Eight pillars hold a quadcopter's floor and deck 32 mm apart, each between two plates and fixed by an M3 screw at either end that reaches 5 or 6 mm into it. Moulded fittings with 5.7 mm bores slide down over some of them, and the four middle pillars together take 84 N of battery and payload in a climb, so 21 N each, besides crash knocks and repeated tightening by owners. That makes 160,000 a year, for outdoor use.

Load hardly matters here. The wall round the thread has 16.7 mm² of section, so 21 N gives 1.3 MPa. Tightening and mass decide instead.

Aluminium 6061-T6 takes an M3 thread well at 5 to 6 mm of engagement, and against steel it saves about 25 g over the set of eight. The pillar is turned from bar at 5.5 mm diameter, which slips into the 5.7 mm bores and leaves 1.25 mm of wall outside the thread.

Each end is threaded 8 mm deep, so the longest screw stops 2 mm short of the thread's end and always clamps the plate. The drill goes on to 10 mm to give the tap room, and about 10 mm in the middle stays solid. Chamfers of 0.3 mm on the rims help the fittings slide on. The pillar is tumbled to remove burrs, then anodised black against wear and damp.

CAD program (FreeCAD, mm):

```python
"""Standoff."""

import math
import FreeCAD as App
import Part
from FreeCAD import Vector

STANDOFF_D, STANDOFF_L, STANDOFF_THREAD, STANDOFF_DRILL = 5.5, 32, 8, 10


def turned(corners):
    """The half section of a round piece, as (radius, z) corners."""
    points = [Vector(r, 0, z) for r, z in corners]
    return Part.Face(Part.makePolygon(points + points[:1]))


point = 1.25 / math.tan(math.radians(59))
hole = [(1.5, 0), (1.5, STANDOFF_THREAD), (1.25, STANDOFF_THREAD), (1.25, STANDOFF_DRILL), (0, STANDOFF_DRILL + point)]
end = [(STANDOFF_D / 2, 0.3), (STANDOFF_D / 2 - 0.3, 0)] + hole
section = turned(end + [(r, STANDOFF_L - z) for r, z in reversed(end)])
standoff = section.revolve(Vector(0, 0, 0), Vector(0, 0, 1), 360)

result = standoff
Part.show(result)
```
